At a patrol robot's tail, three metal bars meet the sprung contacts of a charging dock. This panel holds and insulates them.

Origin: the middle of the panel's front; x across, z up.

- Bars: 76 × 10 × 8 mm, lying level at z −28, 0 and 28. They must stand 3 mm proud.
- Each bar has M4 threads at x ±25 for 12 mm screws from behind, and in the middle a brass post, 8 mm across flats, leading backward. The post must not clamp the panel.
- Supports: four posts with M5 threads at x ±47, z ±44, screwed from the front.
- The panel sits in an opening 114 mm wide whose top edge is at z 65. The opening is free below.
- 58 V and 20 A while docked; rain and splashes.
- A foot may push with 150 N.
- 100 a year.

Insulation, recesses and rain edges in one piece point to plastic, and 100 a year points to printing. PA12 does not crack under a kick, and paint closes its surface.

The plate is 112 × 128 mm, which leaves 1 mm to the opening at the sides and top, and 10 mm thick. Each bar lies in a 77 × 11 mm recess, 5 mm deep: 8 − 5 gives the 3 mm asked for. The bar has 0.5 mm of play each way in its recess, but the two M4 screws have only 0.25 mm in their 4.5 mm holes, so the screws take the contacts' sideways push first. Even the foot's 150 N would press them into the 5 mm of plastic behind the bar with only 150 / (2 × 4 × 5) = 3.8 MPa, which PA12 bears easily.

The brass posts measure 9.2 mm over their corners and pass freely through 11 mm holes. No plastic then sits in the current joint, where it would creep and loosen it.

A lip above and a sill below stand 6 mm out, 3 mm beyond the bars. The upper one sheds rain. The M5 heads are sunk 4 mm, with 6 mm of plate beneath them.

The part in FreeCAD (millimetres):

```python
"""Charge panel. Here the origin is the middle of its back, y is up, and z points out of the front, which lies at z 10."""

import FreeCAD as App
import Part
from FreeCAD import Vector

CHARGE_W = 112
CHARGE_H = 128
CHARGE_T = 10
BAR = (76, 10, 8)
BAR_PITCH = 28
BAR_PROUD = 3
BAR_SEAT = CHARGE_T + BAR_PROUD - BAR[2]
TERMINAL_HOLE = 11
CLEAR = {3: 3.4, 4: 4.5, 5: 5.5, 6: 6.6, 8: 9, 10: 10.5}
CHARGE_BOLTS = [(x, z) for x in (-47, 47) for z in (-44, 44)]


def holes(places, d, depth):
    return [Part.makeCylinder(d / 2, depth, p - Vector(0, 0, depth)) for p in places]


def bar_screws(z):
    return [Vector(x, k * BAR_PITCH, z) for k in (-1, 0, 1) for x in (-25, 25)]


def bar_middles(z):
    return [Vector(0, k * BAR_PITCH, z) for k in (-1, 0, 1)]


def slot(length, width, height, centre):
    r = width / 2
    x = length / 2 - r
    wire = Part.Wire([
        Part.LineSegment(Vector(-x, -r, 0), Vector(x, -r, 0)).toShape(),
        Part.Arc(Vector(x, -r, 0), Vector(x + r, 0, 0), Vector(x, r, 0)).toShape(),
        Part.LineSegment(Vector(x, r, 0), Vector(-x, r, 0)).toShape(),
        Part.Arc(Vector(-x, r, 0), Vector(-x - r, 0, 0), Vector(-x, -r, 0)).toShape(),
    ])
    return Part.Face(wire).extrude(Vector(0, 0, height)).translated(centre)


panel = Part.makeBox(CHARGE_W, CHARGE_H, CHARGE_T, Vector(-CHARGE_W / 2, -CHARGE_H / 2, 0))
corners = [e for e in panel.Edges if e.BoundBox.ZLength > CHARGE_T / 2]
panel = panel.makeFillet(6, corners)

# rain lip and sill
for side in (-1, 1):
    y = side * (CHARGE_H - 10) / 2
    panel = panel.fuse(slot(CHARGE_W - 8, 6, 6, Vector(0, y, CHARGE_T)))
panel = panel.removeSplitter()

for p in bar_middles(BAR_SEAT):
    corner = p - Vector((BAR[0] + 1) / 2, (BAR[1] + 1) / 2, 0)
    panel = panel.cut(Part.makeBox(BAR[0] + 1, BAR[1] + 1, CHARGE_T - BAR_SEAT, corner))

cutters = holes(bar_screws(CHARGE_T), CLEAR[4], CHARGE_T)
cutters += holes(bar_middles(CHARGE_T), TERMINAL_HOLE, CHARGE_T)
for d, depth in ((CLEAR[5], CHARGE_T), (10.5, 4)):
    cutters += holes([Vector(x, z, CHARGE_T) for x, z in CHARGE_BOLTS], d, depth)
for cutter in cutters:
    panel = panel.cut(cutter)

result = panel.removeSplitter()
Part.show(result)
```
